An electric actuator raises the brush deck of a scrubbing robot by an 8 mm cross pin, and a pair of these pieces links that pin to the deck. They stand on a 5 mm stainless deck plate that has a 30.6 mm long slot for each, with their inner faces 48 mm apart; the pin has 56 mm between head and clip. While lifting, the pin is 48 mm above the plate's top. Once the brushes are down it travels another 25 mm lower, and the deck must then be free to sink with brush wear or rise several millimetres over bumps. The pull is up to 500 N, and one piece may have to take all of it. Everything here is wet with detergent. Make 300 a year.

A slot gives both lifting and float with no extra joint: the pin pulls at its top end and runs free below. I make it 8.2 mm wide and 35 mm between end centres. With the pin 25 mm down, the deck can sink 25 mm or rise 10 mm.

The piece is laser cut from 3 mm stainless 304, since it is welded to a stainless plate and stays wet. Two thicknesses and the 48 mm gap make 54 mm, which leaves 2 mm on the pin for shims.

It is 50 mm wide at the foot, to stand firm against side pull, and tapers to 26 mm at the top, 62 mm up. If one lug takes all 500 N, the pin bears on it with 500 / (8 × 3) = 21 MPa, and 9.9 mm of metal remains over the slot. A 30 mm tab reaches 4.5 mm into the deck plate and locates the lug for welding.

The model, in CadQuery:

```python
"""Lift lug, drawn lying flat: y = 0 is the deck plate's top, y points up from it, and z runs through the thickness."""

import cadquery as cq

PLATE_T = 5
SHEET_T = 3
TAB_L = 30
DECK_Z = 75
DECK_TOP = DECK_Z + PLATE_T  # the face that the lug stands on; this, DECK_Z and LIFT_PIN_Z are heights above the floor
LIFT_PIN_Z = 128
LIFT_FLOAT = 35
ACTUATOR_PIN = 8

pin = LIFT_PIN_Z - DECK_TOP
slot_w = ACTUATOR_PIN + 0.2

lug = (
    cq.Workplane("XY")
    .polyline([(-25, 0), (25, 0), (13, pin + 14), (-13, pin + 14)])
    .close()
    .extrude(SHEET_T)
    .edges("|Z")
    .edges(">Y")
    .fillet(10)
)
tab = cq.Workplane("XY").rect(TAB_L, 2 * PLATE_T - 1).extrude(SHEET_T)
slot = (
    cq.Workplane("XY")
    .center(0, pin - LIFT_FLOAT / 2)
    .slot2D(LIFT_FLOAT + slot_w, slot_w, 90)  # lets the deck follow the floor and the bristles' wear
    .extrude(SHEET_T)
)

result = lug.union(tab).cut(slot)
```
